In a servo motor's holding brake, this part carries torque from the shaft to a friction disc that must slide along it by about 0.1 mm. Yearly need: 20,000. Distances are from the shaft's shoulder, where the part stops.

- Shaft: 14.02 mm, with a 3 mm wide, 8 mm long key whose top is 8.2 mm from the axis.
- Disc: its driven web lies at 5.8 to 8.8 mm. Its bore will be cut to suit this part, and there is free room out to 27 mm diameter.
- Behind the disc, at 9.2 mm, is a plate with a 15 mm bore that stands still and must not be touched.
- The part passes through a 25.5 mm hole on assembly. The disc is then pushed over it from the rear, out of sight; until then it lies loose, up to 1 mm off centre.
- Torque 2.0 N m both ways, shaft at rest; the disc may rock 0.7 degrees at most.

A short toothed ring with a keyway has the same section all along, which suits pressing and sintering in steel; after that the rear lead-in is turned, and the bore is ground for its 0.02 mm press fit.

Eighteen teeth, 23.6 mm over the tips and 21.2 at the roots, pass the 25.5 mm hole. The disc's bore stands off 0.05 mm from each flank, which lets it rock about 0.53 degrees. The length of 8.5 mm keeps 0.7 mm from the still plate. Beside the lead-in, 0.4 mm of the web sits on full teeth and the next 1.2 mm on sloping ones, and 2 N m spread over all of them presses with some 9 MPa, which is still low for the disc.

The rear ends of the teeth have a 2.3 mm lead-in that finds the unseen disc: it starts at 19 mm on the rear face, while the disc's bore is 21.3 mm at its narrowest, so it catches a disc 1.1 mm off centre. A lead-in of 0.8 mm, pressed with a narrow flat at its end so that the punch has no feather edge, would start at 21.7 mm, and a disc more than about 0.05 mm off centre would land on the rear face. The long one also runs out on the roots, where such a flat would stop the disc, so it is turned after sintering, not pressed, and the burrs are brushed off the flanks. A tooth stands over the keyway, where the wall would otherwise be thinnest; the lead-in leaves only 1.1 mm there at the rear face, so the first hubs pressed onto shafts must be checked for cracks at that spot. The keyway clears the key's top by 0.2 mm.

The part in CadQuery (millimetres):

```python
"""Brake hub."""

import math
import cadquery as cq

LEAD_IN = 0.5
TEETH, TIP_D, ROOT_D, TOOTH_ARC, FLANK_ARC, TOOTH_LEAD = 18, 23.6, 21.2, 6.5, 3, 2.3  # hub serration
HUB_BORE = 14
HUB_L = 8.5
HUB_KEY_W = 3


def polar(radius, angle):
    return radius * math.cos(math.radians(angle)), radius * math.sin(math.radians(angle))


def turned(profile):
    """Half a section through the axis, given as diameters and heights, revolved."""
    return cq.Workplane("XZ").polyline([(d / 2, z) for d, z in profile]).close().revolve(360, (0, 0, 0), (0, 1, 0))


def mouth(bore, face, way, edge=LEAD_IN):
    """The lead-in of a bore that starts at that face."""
    return [(bore + 2 * edge, face), (bore, face + way * edge)]


def serration():
    """Corners of the brake hub's teeth; a tooth stands over the keyway."""
    tooth = [(ROOT_D, -TOOTH_ARC / 2 - FLANK_ARC), (TIP_D, -TOOTH_ARC / 2), (TIP_D, TOOTH_ARC / 2), (ROOT_D, TOOTH_ARC / 2 + FLANK_ARC)]
    return [polar(d / 2, 90 + 360 * k / TEETH + angle) for k in range(TEETH) for d, angle in tooth]


def hub_keyway():
    """DIN 6885, for a key 3 x 3."""
    depth = HUB_BORE / 2 + 1.4
    return (
        cq.Workplane("XY")
        .center(0, depth / 2)
        .rect(HUB_KEY_W + 0.06, depth)
        .extrude(HUB_L)
        .edges("|Z")
        .fillet(0.2)
    )


hub = cq.Workplane("XY").polyline(serration()).close().extrude(HUB_L).cut(hub_keyway())
# The teeth's lead-in is turned: it runs out on roots and tips, with no flat to stop the disc
hub = hub.cut(turned([(TIP_D - 2 * TOOTH_LEAD, HUB_L), (TIP_D + 1, HUB_L - TOOTH_LEAD - 0.5), (TIP_D + 1, HUB_L)]))
hub = hub.cut(turned([(0, 0), *mouth(HUB_BORE, 0, 1), (HUB_BORE, HUB_L), (0, HUB_L)]))

result = hub
```
